A robot arm's upper link is driven by a servo on its right. On its left it needs a pivot, which this part provides, on the horn of a second servo that turns independently.

Take the left horn's face as zero and measure away from the servo:

- 0 to 2 mm: a crank, screwed to the horn, with a 7.0 mm hole that has to be centred.
- 2.5 to 4 mm: the upper link's aluminium flank, with a reamed 7.0 mm hole that must turn freely.
- The horn has a 2.7 mm hole. Behind it the servo's shaft has an M2.5 thread, which starts 0.8 mm below zero and is 6.5 mm deep.
- Leads run inside the link, so stay within 6 mm of zero.

The link swings 120 degrees on this pivot, at up to 600 degrees a second. If the arm jams with the servo at stall, the flank presses sideways with 115 N. One per robot, 2,000 a year.

One plain cylinder can serve both holes: it centres the crank and carries the flank. I turn it from brass C360, which cuts easily and runs well against aluminium at this low sliding speed, 36 mm/s at most, and nickel-plate it.

The diameter is 6.93 mm, which leaves 0.07 mm in the 7.0 mm holes. The length is 4.2 mm, so the pin stands 0.2 mm proud of the flank. Chamfers of 0.3 mm at both ends help it into the holes. They leave 1.4 mm of the flank in contact, and 115 N on 6.93 × 1.4 mm is 12 MPa.

An M2.5 screw through a 2.7 mm bore clamps the pin to the horn. Its head sits in a 90 degree countersink, 5.6 mm across, so nothing sticks out towards the leads. A 10 mm screw then has 5 mm in the shaft's thread.

The part in CadQuery (millimetres):

```python
"""Shoulder pin."""

import cadquery as cq

PIN_SINK = 5.6
LEAD_IN = 0.3
JOURNAL_D = 6.93
JOURNAL_L = 4.2
JOURNAL_BORE = 2.7

pin = (
    cq.Workplane("XY")
    .circle(JOURNAL_D / 2)
    .extrude(JOURNAL_L)
    .edges("%CIRCLE")
    .chamfer(LEAD_IN)
    .faces(">Z")
    .workplane(origin=(0, 0, JOURNAL_L))
    .cskHole(JOURNAL_BORE, PIN_SINK, 90)
)

result = pin
```
